Two swing arms, one on each side of a robot's hull, tension its tracks, and one shaft across the hull carries both. From the hull's middle, the shaft passes 30.3 mm holes in walls that reach from 188 to 200 mm on each side, then the arm's two 30 mm polymer bushes between 200 and 246 mm, then a 12 mm wide set collar with a 30 mm bore. When a stone jams in a track, its arm bends the shaft with up to 260 N m; the arms swing only a few tens of degrees, in mud, and 20 shafts are needed a year.

A single shaft lets the arms' bending moments run across the hull and meet, where two short pins would lever on the thin walls.

It is precision steel tube, S355, 30 mm outside with a 24 mm bore. Its section modulus is about 1,540 mm³, so 260 N m gives 169 MPa, under half the yield. A solid bar would weigh 2.9 kg; the tube weighs 1.0.

The whole length is ground to 29.92 mm. That leaves 0.08 mm in the bushes and a smooth face for the polymer. With no steps, the tube can be ground centreless and pushed through the hull from one side. In the walls it has 0.38 mm of clearance, for sealant.

At 518 mm long it stands about 1 mm beyond each collar. The ends have 1 mm chamfers, so they don't cut the bushes. Nickel plating guards the running face against rust.

The model, in CadQuery:

```python
"""Pivot shaft. Carries both bosses, and takes their overhung load off the hull's sides."""

import cadquery as cq

LEAD_IN = 0.5
HULL_HALF = 200
SHAFT_TUBE = (30, 3)
SHAFT_D = 29.92
BUSH_FLANGE = (42, 2)
COLLAR = (30, 45, 12)
BOSS_L = 42
BOSS_Y = HULL_HALF + BUSH_FLANGE[1] + BOSS_L
COLLAR_Y = BOSS_Y + BUSH_FLANGE[1] + 0.1
SHAFT_HALF = round(COLLAR_Y + COLLAR[2] + 1)

result = (
    cq.Workplane("XY")
    .circle(SHAFT_D / 2)
    .extrude(SHAFT_HALF, both=True)
    .faces("<Z or >Z")
    .edges()
    .chamfer(2 * LEAD_IN)
    .faces(">Z")
    .workplane()
    .hole(SHAFT_TUBE[0] - 2 * SHAFT_TUBE[1])
)
```
